- Left half of a toy dinosaur's body and neck; it carries one leg, one arm and the drive for mouth and tail. 100,000 a year.
- Datum: x rearward, y up from the floor, z out from the seam, in mm.
- Right half: three 2.3 mm tapping screws at (−45, 108), (−4, 92.3), (52, 66); two 2.4 mm pegs at (−4, 43.3), (28, 52).
- Leg: flat face at z 23.5, screws driven from inside at (−4, 62), (32, 61). Its motor cup, 23.3 across and 18.3 over flats, enters the body around (14, 66), its flats square to a line 78 degrees up from x.
- Arm: ring of 24.6 diameter seated at z 17.2 about (−32.3, 95.3), with 2.4 mm pegs 6.5 above and below its middle, through which a 6 mm stem passes.
- Skull: 3 mm hinge pin at (−63.5, 123).
- Jaw: on the same pin; its tongue, 9.2 wide and 2.2 thick, enters the neck's front at the seam, underside at y 117.
- Chest: a separate cover that fills the front, its edge 0.1 inside the outline ZIGZAG. Its clamp has a wing 1.6 thick at (−35.4, 75.7), which reaches out to z 15.7.
- Tail: turns with an upright shaft in the seam at x 42, 5.2 across above y 92.2 and 3.6 below y 80. Its shelves, at y 83.9 and 88.5, pass either side of a tongue on the rump.
- Gearmotor, 12 × 10 section, axis (−20, 77), back end at z 17; its bracket takes screws at (−15.4, 64.3) and (−15.4, 89.7).
- Circuit board 30 wide, 1.6 thick, underside at y 50; its edges are notched 1 deep and 1.8 wide at x −8 and 11.
- The 362 g toy falls from 0.9 m.

Nearly everything here mounts along z, so the half is one ABS injection moulding that opens that way, with 1.8 mm walls.

Seam screws and bracket screws enter 4.6 mm bosses with pilot holes of about 1.8 mm, which thicken toward the wall for draft. The pegs only locate; their sockets are 2.55 mm.

A notched rib takes the last 5 mm of the gearmotor across its 10 mm flats, and two more take the board's edge, so the board needs no screws and the gearmotor only those of its bracket. The leg's screws sit in 5 mm wells with 3 mm of plastic under their heads, because they carry the leg in a fall.

The window for the motor cup leaves 0.3 mm a side, and its edges lean 3.5 degrees, so that the mould's halves shut on each other without a slide. At the hinge, a 5.3 mm spigot stands 1.8 mm out of the neck. The skull closes over it, and the pin then finds its 3.2 mm bore in line.

The part in CadQuery (millimetres):

```python
"""Trunk left. Takes the screws, the action motor and its bracket."""

import math
import cadquery as cq

WALL = 1.8
DRAFT = 1  # degrees
SLOPE = math.tan(math.radians(DRAFT))
LEAN = math.tan(math.radians(3.5))  # of a window's edge, where the mould's halves shut on each other
UPRIGHT = cq.Location((0, 0, 0), (1, 0, 0), -90)  # points Z up in the side view
FAR = 300
PILOT_D, CLEAR_D, BOSS_D, WELL_D = 1.8, 2.5, 4.8, 5
SEAT = 1.6  # plastic under a screw's head
RIB, LEAD_IN = 1.2, 0.3
MAIN_BOARD_T = 1.6
DC_MOTOR_D = 20.1  # can diameter
DC_MOTOR_FLATS = [15.1]  # thickness over the can's flats; none if it is round
GEAR_MOTOR_MICRO_H = 10  # thickness over the flats
GEAR_MOTOR_MICRO_GEARS = 9  # gearbox length
GEAR_MOTOR_MICRO_CAN = 15  # motor length behind the gearbox
TRUNK = [(-57, 67, 67, 0, 67, 2, 2), (-54.8, 58, 76, 8, 67, 2, 2), (-49, 49, 83, 14.3, 66, 2, 2.1), (-40, 42, 88, 18.7, 65, 2, 2.2), (-27, 38, 92, 21.8, 65, 2.1, 2.4),
         (-12, 37, 95.5, 23, 66, 2.3, 2.6), (5, 38, 96.5, 23, 68, 2.4, 2.6), (25, 43, 96.3, 23, 71, 2.4, 2.4), (42, 50, 95.6, 22.9, 74, 2.5, 2.2),
         (56, 56.5, 92.8, 21.2, 76.5, 2.4, 2.1), (66, 64.5, 86.8, 14.6, 77, 2.1, 2), (70.4, 77, 77, 0, 77, 2, 2)]
NECK_LEAN = 18
THROAT = (-63.9, 83.3)  # origin of the neck's rows, which run up along its lean
NECK = [(-22, 7, 48, 16, 30), (-10, 2.5, 57, 19.8, 32), (0, 2, 55.5, 20.5, 30), (7, 3.5, 50.3, 19.3, 28), (18, 2.5, 42.8, 17.8, 24), (28, 0.5, 37.3, 16.8, 19.5),
        (38, 1.5, 32.5, 16, 16.5), (45.5, 5.5, 25, 12, 15), (49, 15, 15, 0, 15)]
SHOULDER_BLADE = [(-39, 84, 84, 0, 84, 2.6, 2.6), (-36.5, 72, 95, 19, 84, 2.8, 2.6), (-28, 65, 101.5, 24.3, 84, 3, 2.6), (-18, 66, 100, 24, 84, 3, 2.6),
                  (-9.5, 73, 94, 19.5, 85, 2.8, 2.6), (-5.5, 85, 85, 0, 85, 2.6, 2.6)]
ZIGZAG = [(-95, 100.3), (-54, 113), (-48.1, 102.7), (-49.2, 100.5), (-45.6, 97.5), (-46.9, 88.6), (-40.4, 84.3), (-39.6, 70), (-17.8, 61.3), (-13.2, 52.8), (-16, 44),
          (-30, 32), (-95, 32)]
BACK_FIN = ((-6, 94.6, 1.4), (29.5, 94.6, 3.8)), ((-5, 96.5, 1), (27, 106.3, 1.8))
NAPE_SPIKES = [(((-20.5, 104.5, 2), (-12.5, 98.8, 2.4)), ((-14, 104, 1), (-7, 102, 0.9))), (((-29, 112.5, 1.8), (-22.5, 107, 2.2)), ((-24, 111.5, 1), (-18, 109.3, 0.9))),
               (((-35, 118.5, 1.6), (-30.5, 114, 2)), ((-31.5, 118.3, 1), (-28, 116.5, 0.9)))]
RUMP_STOP, RUMP_STOP_Y, RUMP_RIB_X = ((62, 8.5), (78, 2.2)), (84.3, 87.5), 56
TRUNK_SCREWS = [(-45, 108), (-4, 92.3), (52, 66)]
TRUNK_PEGS = [(-4, 43.3), (28, 52)]
PEG_FREE_D = 2.55
PEG_L = 3
LEG_SCREWS = [(-4, 62), (32, 61)]  # from inside the trunk into the leg plates
LEG_Z, LEG_SEAT = 23.5, 3  # the legs' inner faces, and the plastic under those screws
MAIN_BOARD_Y = 50
MAIN_BOARD_W = 30
MAIN_BOARD_RIBS = (-8, 11)
WIRE_NOTCHES = [(19.1, 24.9, 38.1, 48.9, 2.5), (-79.8, -69.2, 115.2, 119.1, 5)]  # in the seam: for the cells' leads, and for the jaw's with its tongue
NECK_OPENING = [(-66, 140), (-59.5, 129.5), (-55, 121.8), (-47, 121.8), (-35, 135)]  # for the skull's lever and leads
CLAMP_WING_X, CLAMP_WING_Z, CLAMP_WING_Y = -16, 24, 15.7
HINGE = (-63.5, 123)
HINGE_BORE_D = 3.2
NECK_HUB_Z = 16.4
SPIGOT_D = 5.3
SPIGOT_L = 1.8
AXLE = (4, 19)
MODULE = 0.6
SMALL_TEETH = 10
LARGE_TEETH = 30
GEAR_GAP = MODULE * (SMALL_TEETH + LARGE_TEETH) / 2
GEAR_LINE = 78  # from the axle up to the motor
GEARS_AT = cq.Location((*AXLE, 0), (0, 0, 1), GEAR_LINE)
MOTOR_X = 4 * GEAR_GAP
MOTOR_D = DC_MOTOR_D
MOTOR_FLATS = DC_MOTOR_FLATS[0]
SHOULDER = (-32.3, 95.3)
RING_KEYS = (90, 270)
RING_D = 24.6
RING_Z = 17.2
RING_KEY_R = 6.5
STEM_D = 6
CRANK = (-20, 77)
ACTION_H = GEAR_MOTOR_MICRO_H
ACTION_L = GEAR_MOTOR_MICRO_GEARS + GEAR_MOTOR_MICRO_CAN
ACTION_Z = -7
ACTION_BACK_Z = ACTION_Z + ACTION_L
BRACKET_SCREWS = [(CRANK[0] + 4.6, CRANK[1] + s * 12.7) for s in (-1, 1)]
TAIL_PIVOTS = (42, 80, 107.4, 137)
ROCKER_D = 5.2
ROCKER_FOOT_D = 3.6
ROCKER_FOOT_Y = 80
ROCKER_NECK_Y = 92.2


def glide(rows, count):
    """Rows at even steps on smooth curves through the given ones; an end row without width closes round."""
    steps = [math.hypot(b[0] - a[0], max(abs(v - u) for u, v in zip(a[1:4], b[1:4]))) ** 0.8 for a, b in zip(rows, rows[1:])]
    rates = [[(v - u) / h for u, v in zip(a, b)] for a, b, h in zip(rows, rows[1:], steps)]
    slopes = [[(p * k + q * h) / (h + k) if p * q > 0 else 0 for p, q in zip(a, b)] for a, b, h, k in zip(rates, rates[1:], steps, steps[1:])]
    ends = [[0, *(1.15 * v for v in rates[k][1:4]), 0, 0, 0] if rows[k][3] == 0 else rates[k] for k in (0, -1)]
    slopes, run, out = [ends[0], *slopes, ends[1]], [sum(steps[:k]) for k in range(len(steps) + 1)], []
    first, last = 0.12 * steps[0] * (rows[0][3] == 0), run[-1] - 0.12 * steps[-1] * (rows[-1][3] == 0)
    for i in range(count):
        s = first + (last - first) * i / (count - 1)
        k = min(sum(r <= s for r in run), len(steps)) - 1
        t, h = (s - run[k]) / steps[k], steps[k]
        out.append([(1 + 2 * t) * (1 - t) ** 2 * a + t * (1 - t) ** 2 * h * p + t * t * (3 - 2 * t) * b + t * t * (t - 1) * h * q
                    for a, b, p, q in zip(rows[k], rows[k + 1], slopes[k], slopes[k + 1])])
    return out


def body(rows, wall=0.0, spare=0.0, count=16, around=24, place=lambda x, y: (x, y)):
    """A smooth solid along X through rows (x, low, high, half width, height of the widest line, fullness above, fullness below).
    Fullness 2 is an ellipse. wall gives the room inside; spare sets its middle behind Z = 0, so that the half before it has draft."""
    rows = [(*r[:3], r[3] + spare * (r[3] > 0), *r[4:], *((r[1] + r[2]) / 2, 2, 2)[len(r) - 4:]) for r in rows]
    grid = []
    for x, low, high, half, widest, above, below in glide(rows, count):
        ring = []
        for k in range(around):
            c, s = -math.cos(2 * math.pi * k / around), math.sin(2 * math.pi * k / around)
            n, rise = (above, high - widest) if s > 0 else (below, widest - low)
            r = (abs(c) ** n + abs(s) ** n) ** (-1 / n)
            ring.append(cq.Vector(x, widest + rise * r * s, half * r * c - spare))
        grid.append(ring)
    if wall:
        inward = lambda i, k: (grid[min(i + 1, count - 1)][k] - grid[max(i - 1, 0)][k]).cross(grid[i][(k + 1) % around] - grid[i][k - 1]).normalized()
        grid = [[p + inward(i, k) * wall for k, p in enumerate(ring)] for i, ring in enumerate(grid)]
        for i in (0, -1):
            x = sum(p.x for p in grid[i]) / around
            grid[i] = [cq.Vector(x, p.y, p.z) for p in grid[i]]
    rings = [[cq.Vector(*place(p.x, p.y), p.z) for p in ring] for ring in grid]
    return cq.Solid.makeLoft([cq.Wire.assembleEdges([cq.Edge.makeSpline(ring, periodic=True, parameters=list(range(around + 1)))]) for ring in rings])


def inset(points, by):
    """The outline moved inward."""
    turn = math.copysign(1, sum(a[0] * b[1] - a[1] * b[0] for a, b in zip(points, [*points[1:], points[0]])))
    out = []
    for a, b, c in zip([points[-1], *points[:-1]], points, [*points[1:], points[0]]):
        u, v = (cq.Vector(*b) - cq.Vector(*a)).normalized(), (cq.Vector(*c) - cq.Vector(*b)).normalized()
        k = turn * by / (1 + u.dot(v))
        out.append((b[0] - (u.y + v.y) * k, b[1] + (u.x + v.x) * k))
    return out


def outline(points, z=0.0):
    """A closed polygon at height z."""
    return cq.Wire.makePolygon([cq.Vector(x, y, z) for x, y in points], close=True)


def prism(points, z0, z1, slope=SLOPE):
    """The outline at z0, drawn to z1 with draft."""
    return cq.Solid.makeLoft([outline(points, z0), outline(inset(points, slope * abs(z1 - z0)), z1)], True)


def block(x0, x1, y0, y1, z0, z1, slope=SLOPE):
    """A box that narrows from z0 to z1."""
    if not slope:
        return cq.Solid.makeBox(abs(x1 - x0), abs(y1 - y0), abs(z1 - z0), cq.Vector(min(x0, x1), min(y0, y1), min(z0, z1)))
    return prism([(x0, y0), (x1, y0), (x1, y1), (x0, y1)], z0, z1, slope)


def post(at, d, z0, z1, slope=SLOPE):
    """A boss or a core pin, d across at z0, that narrows toward z1."""
    base, length = cq.Plane((*at, z0), (0.6, 0.8, 0), (0, 0, z1 - z0)), abs(z1 - z0)
    solid = cq.Solid.makeCone(d / 2, d / 2 - slope * length, length) if slope else cq.Solid.makeCylinder(d / 2, length)
    return solid.moved(cq.Location(base))


def polar(at, r, angle):
    return at[0] + r * math.cos(math.radians(angle)), at[1] + r * math.sin(math.radians(angle))


def blade(base, ridge):
    """A fin on the seam from its base (x0, y0, half), (x1, y1, half) to its ridge, given likewise."""
    return cq.Solid.makeLoft([cq.Wire.makePolygon([cq.Vector(*p) for p in ((*a[:2], -a[2]), (*b[:2], -b[2]), b, a)], close=True) for a, b in (base, ridge)], True)


def rod(at, d, z0, z1):
    return post(at, d, z0, z1, 0)


def pillar(at, d, face, root):
    """A boss that is d across at its face and grows toward its root in the wall."""
    return post(at, d, face, root, -SLOPE)


def pilot(at, mouth, floor, d=PILOT_D):
    """A cored hole for a tapping screw."""
    return post(at, d + 0.04, mouth, floor, 0.6 * SLOPE)


def nosed(d, z0, z1, lead=LEAD_IN):
    """A spigot with a lead-in at z1."""
    return turned([(0, z0), (d / 2, z0), (d / 2, z1 - math.copysign(lead, z1 - z0)), (d / 2 - lead, z1), (0, z1)])


def notched_rib(at, turn, gap, face, floor, root):
    """A rib whose notch, gap wide and reaching from its face to floor, takes the edge of a board."""
    rib = block(-RIB / 2, RIB / 2, -gap / 2 - 1.6, gap / 2 + 1.6, face, root, -SLOPE).cut(block(-2, 2, -gap / 2, gap / 2, face - (floor - face), floor, 0))
    return rib.moved(cq.Location((*at, 0), (0, 0, 1), turn))


def turned(profile):
    """A solid of revolution about Z from its profile (radius, z)."""
    return cq.Workplane("XZ").polyline(profile).close().revolve(360, (0, 0, 0), (0, 1, 0)).val()


def group(solids):
    """Several solids on one stack, to be joined or cut together."""
    return cq.Workplane("XY").newObject(solids)


def on_neck(up, back):
    return polar(polar(THROAT, up, 90 + NECK_LEAN), back, NECK_LEAN)


def torso(wall=0.0):
    """Trunk, neck and shoulder blade, as the left half has them."""
    trunk, neck, shoulder_blade = body(TRUNK, wall, 1.5, 22), body(NECK, wall, 1.5, place=on_neck), body(SHOULDER_BLADE, wall, 2, 14)
    return cq.Workplane(obj=trunk).union(neck).union(shoulder_blade)


def along_y(x, z, solid):
    """A solid made about Z, stood upright at x."""
    return solid.moved(cq.Location((x, 0, z)) * UPRIGHT)


def wedge(root, tip, y0, y1):
    """A flat tongue on the middle plane, from its root to its tip, each given as (x, half width)."""
    return upright_prism([root, tip, (tip[0], -tip[1]), (root[0], -root[1])], y0, y1, 0)


def trunk_shell():
    """What both halves of the trunk share: the skin, and the room with its common ribs and bosses."""
    wing, x = on_neck(CLAMP_WING_X, CLAMP_WING_Z + SEAT / 2), TAIL_PIVOTS[0]
    rump_stop = block(RUMP_STOP[0][0], RUMP_STOP[1][0], *RUMP_STOP_Y, -1, 12).intersect(wedge(*RUMP_STOP, RUMP_STOP_Y[0] - 1, RUMP_STOP_Y[1] + 1))
    skin = (
        torso()
        .union(group([blade(*fin) for fin in (BACK_FIN, *NAPE_SPIKES)]))
        .union(group([rump_stop]))
        .union(group([pillar(HINGE, 7, NECK_HUB_Z, 5), nosed(SPIGOT_D, NECK_HUB_Z, NECK_HUB_Z + SPIGOT_L).moved(cq.Location((*HINGE, 0))),
                      *[pillar(at, 7, LEG_Z, 15) for at in LEG_SCREWS]]))
    )
    room = (
        torso(WALL)
        .cut(pillar(SHOULDER, RING_D + 3.4, RING_Z - WALL, 30))
        .cut(group([pillar(HINGE, 6, 9, 20), *[pillar(at, WELL_D + 2, LEG_Z - LEG_SEAT - 0.4, 30) for at in LEG_SCREWS]]))
        .cut(group([notched_rib((at, MAIN_BOARD_Y + MAIN_BOARD_T / 2), 0, MAIN_BOARD_T + 0.2, MAIN_BOARD_W / 2 - 3, MAIN_BOARD_W / 2 - 0.9, 30)
                    for at in MAIN_BOARD_RIBS]))
        .cut(group([notched_rib(wing, NECK_LEAN + 90, SEAT + 0.15, CLAMP_WING_Y - 1.8, CLAMP_WING_Y + 0.1, 30)]))
        .cut(block(RUMP_RIB_X, 75, RUMP_STOP_Y[0] + 0.7, RUMP_STOP_Y[1] - 0.7, -2, 30, -0.6 * SLOPE))  # ties the tongue to the rump's flanks
        .cut(group([block(x - 5, x + 5, ROCKER_NECK_Y + 0.25, 100, -2, 30, -SLOPE),
                    block(x - 4, x + 4, ROCKER_FOOT_Y - 1.5, ROCKER_FOOT_Y - 0.1, -2, 30, -SLOPE)]))  # the tail rocker's two bearings
    )
    return skin, room


def trunk_openings():
    return [pillar(SHOULDER, RING_D + 0.3, RING_Z, 40), prism(inset(NECK_OPENING, 0.3), -1, 30, -LEAN),
            flatted(MOTOR_D + 3.8, MOTOR_FLATS + 3.8, LEG_Z + 0.2, 14, -LEAN).moved(GEARS_AT * cq.Location((MOTOR_X, 0, 0))),
            *[block(*notch, half_width, -1, -LEAN) for *notch, half_width in WIRE_NOTCHES],
            *[along_y(TAIL_PIVOTS[0], 0, rod((0, 0), d + 0.25, y0, y1)).intersect(block(0, FAR, 0, 99, -5, 5, LEAN))
              for d, y0, y1 in ((ROCKER_D, ROCKER_NECK_Y - 1, 100), (ROCKER_FOOT_D, ROCKER_FOOT_Y - 3, ROCKER_FOOT_Y + 1))]]


def trunk_half(inside, holes):
    skin, common_room = trunk_shell()
    room = common_room.cut(group(inside))
    return (
        skin.cut(room)
        .cut(block(-FAR, FAR, -FAR, FAR, -FAR, 0, 0))
        .cut(prism(ZIGZAG, -1, 40, 0))
        .cut(group(trunk_openings()))
        .cut(group([pillar(HINGE, HINGE_BORE_D, NECK_HUB_Z + SPIGOT_L, 3), rod(SHOULDER, STEM_D + 0.3, 5, 30),
                    *[rod(polar(SHOULDER, RING_KEY_R, a), PEG_FREE_D, 5, 30) for a in RING_KEYS]]))
        .cut(group([hole for at in LEG_SCREWS for hole in (pillar(at, WELL_D, LEG_Z - LEG_SEAT, 10), rod(at, CLEAR_D, 11, 30))]))
        .cut(group(holes))
    )


def peg_socket(at):
    """Straight where the peg sits, with a lead-in at the seam; below that it is cored with draft."""
    r = PEG_FREE_D / 2
    return turned([(0, 0), (r + 0.2, 0), (r, 0.2), (r, PEG_L), (r - 0.2, PEG_L + 4), (0, PEG_L + 4)]).moved(cq.Location((*at, 0)))


def upright_prism(points, y0, y1, slope=SLOPE):
    """An outline of (x, z) points, drawn from height y0 to y1."""
    return prism([(x, -z) for x, z in points], y0, y1, slope).moved(UPRIGHT)


def flatted(d, flats, z0, z1, slope=SLOPE):
    """A motor's section, round with two flats square to X, that narrows from z0 to z1."""
    return post((0, 0), d, z0, z1, slope).intersect(block(-flats / 2, flats / 2, -d, d, z0, z1, slope))


x, y = CRANK
cradle = [notched_rib(CRANK, 0, ACTION_H + 0.15, ACTION_BACK_Z - 5, ACTION_BACK_Z + 0.05, 30).cut(block(x - 2, x + 2, y - 3, y + 3, 0, ACTION_BACK_Z + 1.3, 0))]
bosses = [*[pillar(at, BOSS_D - 0.2, -1, 30) for at in (*TRUNK_SCREWS, *BRACKET_SCREWS)], *[pillar(at, BOSS_D - 0.4, -1, 30) for at in TRUNK_PEGS]]
pilots = [pilot(at, -0.5, 8.5) for at in (*TRUNK_SCREWS, *BRACKET_SCREWS)]

result = trunk_half(cradle + bosses, pilots + [peg_socket(at) for at in TRUNK_PEGS])
```
